- One span of a walking robot's line shaft. It drives one worm and passes torque on to the next span.
- Positions in mm from the span's middle, forward positive.
- Bushes: 3 mm bore, flange faces at ±24.05; a 0.5 mm thrust washer lies inside each.
- Worm: 13.4 long, centred at 16.5. Bore: a 3.03 mm hexagon with one corner filled in, so that it fits one way round. It pushes with up to 14 N either way.
- Some spans also carry a gear with a 3.15 mm hexagon bore, from 1.7 to 9.1.
- Couplings at both ends: 3.03 mm bores with a flat 1.015 from the axis, starting at ±28.2; room ends at ±32.7. Both flats face the same way.
- Torque: 175 mN m if the line seizes; speed 630 rpm.
- Greased, indoors. 75 a year.

Worm and gear both want a 3 mm hexagon, so the shaft starts as 3 mm hexagon bar in 303 stainless, which turns freely and needs no plating. The ends are turned to 2.96 mm journals. Their shoulders at ±23.25 leave 0.3 mm of end play at each washer.

The shaft is 65 mm long. Each tip is milled to a flat 1 mm from the axis, from ±28.2 outward, for the couplings. One corner of the hexagon is milled off from 9.1 to the front shoulder. The worm therefore goes on only one way round, and the gear behind it still finds all six corners.

The worm sits between the front washer and an E-clip, whose groove begins at 9.1. At 2.3 mm this groove is the weakest section: 16 × 175 / (π × 2.3³) = 73 MPa of nominal shear with the line seized, about half of the steel's yield in shear.

CAD program (build123d, mm):

```python
"""Worm shaft."""

import math
from build123d import *

AXLE_X = 16.5
BULKHEAD_IN = 24.8
WORM_L = 13.4
SHAFT_HEX, SHAFT_FLAT, JOURNAL_END, SHAFT_END, END_PLAY, END_CHAMFER = 3, 1, 28.2, 32.5, 0.3, 0.3
RUN = 0.04  # running clearance, off the journals
SHAFT_BUSH = (3, 4.5, 3, 7.5, 0.75)  # bore, outside, length, flange, flange's thickness
SHIM_T = 0.5
SHAFT_SHOULDER = BULKHEAD_IN - SHAFT_BUSH[4] - END_PLAY - SHIM_T
SHAFT_CLIP = (2.3, 6, 0.6)
CLIP_PLAY = 0.05
SHAFT_GROOVE = AXLE_X - WORM_L / 2 - 2 * CLIP_PLAY - SHAFT_CLIP[2]  # where it begins, between the shaft gear and the worm


def block(x0, x1, y0, y1, z0, z1):
    """A box between limits."""
    return Solid.make_box(abs(x1 - x0), abs(y1 - y0), abs(z1 - z0), Plane((min(x0, x1), min(y0, y1), min(z0, z1))))


def post(x, y, d, z0, z1):
    return Solid.make_cylinder(d / 2, z1 - z0, Plane((x, y, z0)))


def hexagon(across):
    with BuildSketch() as section:
        RegularPolygon(across / 2, 6, major_radius=False)
    return section.sketch


def hex_shaft(across, shoulders, ends):
    """Hexagon bar along z, turned to a journal from each shoulder to its end."""
    with BuildPart() as part:
        with BuildSketch(Plane.XY.offset(shoulders[0])):
            add(hexagon(across))
        extrude(amount=shoulders[1] - shoulders[0])
        add([post(0, 0, across - RUN, ends[0], shoulders[0]), post(0, 0, across - RUN, shoulders[1], ends[1])])
        chamfer([part.faces().sort_by(Axis.Z)[k].edge() for k in (0, -1)], END_CHAMFER)
    return part.part


def clip_grooves(starts, clip):
    groove, outside, thick = clip
    return [post(0, 0, outside, z, z + thick + CLIP_PLAY) - post(0, 0, groove, z, z + thick + CLIP_PLAY) for z in starts]


shoulder = -SHAFT_SHOULDER
end = -SHAFT_END

with BuildPart() as part:
    add(hex_shaft(SHAFT_HEX, (shoulder, SHAFT_SHOULDER), (end, SHAFT_END)))
    add([*clip_grooves([SHAFT_GROOVE], SHAFT_CLIP), block(SHAFT_HEX / 2, SHAFT_HEX, -SHAFT_HEX, SHAFT_HEX, SHAFT_GROOVE, SHAFT_SHOULDER)], mode=Mode.SUBTRACT)
    add([block(-SHAFT_HEX, SHAFT_HEX, SHAFT_FLAT, SHAFT_HEX, math.copysign(JOURNAL_END, tip), tip) for tip in (end, SHAFT_END) if abs(tip) == SHAFT_END], mode=Mode.SUBTRACT)

result = part.part
```
